In a hand-held eyelash curler, this lever turns a finger's squeeze into a push on a link. It pivots on a 2 mm rivet between two cheeks 3.5 mm apart, straddles a 1.2 mm thick ring on that rivet, and carries the link's 1.6 mm cross-wire 9 mm from the pivot; the link is one bent wire, so its bends must be threaded through. When shut, the handle hangs 18° in front of the fixed handle, while the cross-wire lies 48° behind the fixed handle's upward line; the finger sits in a closed loop about 48 mm from the pivot, pulls as well as pushes, and presses with up to 15 N, and 500,000 are needed a year.

The pin must lie 48° back while the handle hangs at 18°, so the short arm is cranked 30° from the shank. I bend the lever from one 2.5 mm cold-drawn 304 wire, doubled back into a loop with a 16 mm wide opening that has no cut end at the finger.

Both ends are pressed to flats 1 mm thick and 4.9 mm wide, which keeps the wire's area. They stand 1.3 mm apart: the ring fits between them, and 0.1 mm is left at each cheek. The pivot holes are 2.1 mm. The link holes are 2 mm, so that the wire's bends pass while the flats are pinched together. About 1.4 mm of metal remains beside each hole, and the tips are cropped round.

The round wire starts 8.5 mm below the pivot and is the weakest section: 15 N × 40 mm / (2 × 1.53 mm³) = 196 MPa, well under the drawn wire's 650 MPa yield.

The model, in CadQuery:

```python
"""Lever. Origin at the pivot, shank along -z. Both ends are pressed flat toward each other and make the short arm."""

import cadquery as cq
from math import cos, radians, sin, tan

WIRE = 2.5
BEND_R = 5
HEEL_R = 5.5
LOOP_R = 11
FINGER_LOOP = (18.5, 21, 29)
LOOP_Y = 1.3  # the strands lie side by side here
PIVOT_HOLE = 2.1
TAPER_R = 20
LEVER_SHANK = 59
ENDS_Y = 1.9  # the ends lie a little apart, so that the press reaches each
JOGGLE = 6  # so far below the elbow the strands lie side by side again
CRANK = 30
CRANK_AT = 11
CRANK_R = 8
ARM = 9
FLAT_T, FLAT_W, FLAT_RUNOUT = 0.4 * WIRE, 1.96 * WIRE, 1.2 * WIRE  # as the wire former presses them, a little wide
FLAT_L = 17
LINK_HOLE = 2  # passes the link's bends while the flats are pinched together


def way(angle):
    """The direction that leans so far from +z toward +x."""
    return cq.Vector(sin(radians(angle)), 0, cos(radians(angle)))


ELBOW = way(-CRANK) * -CRANK_AT
FLAT_Y = ENDS_Y - WIRE / 2 + FLAT_T / 2


def loop(x, shank, out, width, shoulder, neck):
    """Corners and bend radii of a finger loop, which winds from the near strand over to the far one."""
    return [(cq.Vector(x, -LOOP_Y, -shank), HEEL_R), (cq.Vector(x + out * width, -LOOP_Y / 2, -shank), LOOP_R),
            (cq.Vector(x + out * width, LOOP_Y / 2, shoulder - shank), LOOP_R), (cq.Vector(x, LOOP_Y, neck - shank), BEND_R)]


def doubled(strand, middle=()):
    """A wire that runs down the near side, through the middle corners and up the far side; strand: (corner, y, bend radius)."""
    near = [(cq.Vector(p.x, -y, p.z), r) for p, y, r in strand]
    far = [(cq.Vector(p.x, y, p.z), r) for p, y, r in reversed(strand)]
    return [*near, *middle, *far]


LEVER_PATH = doubled([(way(-CRANK) * (ARM + FLAT_W / 2), ENDS_Y, 0), (ELBOW, ENDS_Y, CRANK_R), (ELBOW - cq.Vector(0, 0, JOGGLE), LOOP_Y, TAPER_R)],
                     loop(ELBOW.x, LEVER_SHANK, 1, *FINGER_LOOP))


def bent_wire(path, diameter):
    """Round wire along straights, with an arc of its own radius at each corner."""
    centre = []
    here = path[0][0]
    for (before, _), (corner, radius), (after, _) in zip(path, path[1:], path[2:]):
        come, go = (corner - before).normalized(), (after - corner).normalized()
        reach = radius * tan(come.getAngle(go) / 2)
        bend = corner - come * reach
        centre.append(cq.Edge.makeLine(here, bend))
        here = corner + go * reach
        centre.append(cq.Edge.makeTangentArc(bend, come, here))
    centre.append(cq.Edge.makeLine(here, path[-1][0]))
    start = cq.Plane(path[0][0], normal=path[1][0] - path[0][0])
    return cq.Workplane(start).circle(diameter / 2).sweep(cq.Wire.assembleEdges(centre), transition="transformed")


arm = cq.Plane((0, 0, 0), xDir=way(90 - CRANK), normal=way(-CRANK))
flat_end = ARM + FLAT_W / 2 - FLAT_L
round_end = flat_end - FLAT_RUNOUT

lever = bent_wire(doubled([(arm.zDir * round_end, ENDS_Y, 0)], LEVER_PATH[1:-1]), WIRE)
for side in (-1, 1):
    runout = (
        cq.Workplane(arm)
        .workplane(offset=round_end)
        .moveTo(0, side * ENDS_Y)
        .circle(WIRE / 2)
        .workplane(offset=FLAT_RUNOUT)
        .moveTo(0, side * FLAT_Y)
        .rect(FLAT_W, FLAT_T)
        .loft()
    )
    flat = (
        cq.Workplane(cq.Plane((0, side * FLAT_Y, 0), xDir=arm.zDir, normal=(0, 1, 0)))
        .moveTo(flat_end, -FLAT_W / 2)
        .lineTo(ARM, -FLAT_W / 2)
        .threePointArc((ARM + FLAT_W / 2, 0), (ARM, FLAT_W / 2))
        .lineTo(flat_end, FLAT_W / 2)
        .close()
        .moveTo(ARM, 0)
        .circle(LINK_HOLE / 2)
        .moveTo(0, 0)
        .circle(PIVOT_HOLE / 2)
        .extrude(FLAT_T / 2, both=True)
    )
    lever = lever.union(runout).union(flat)

result = lever
```
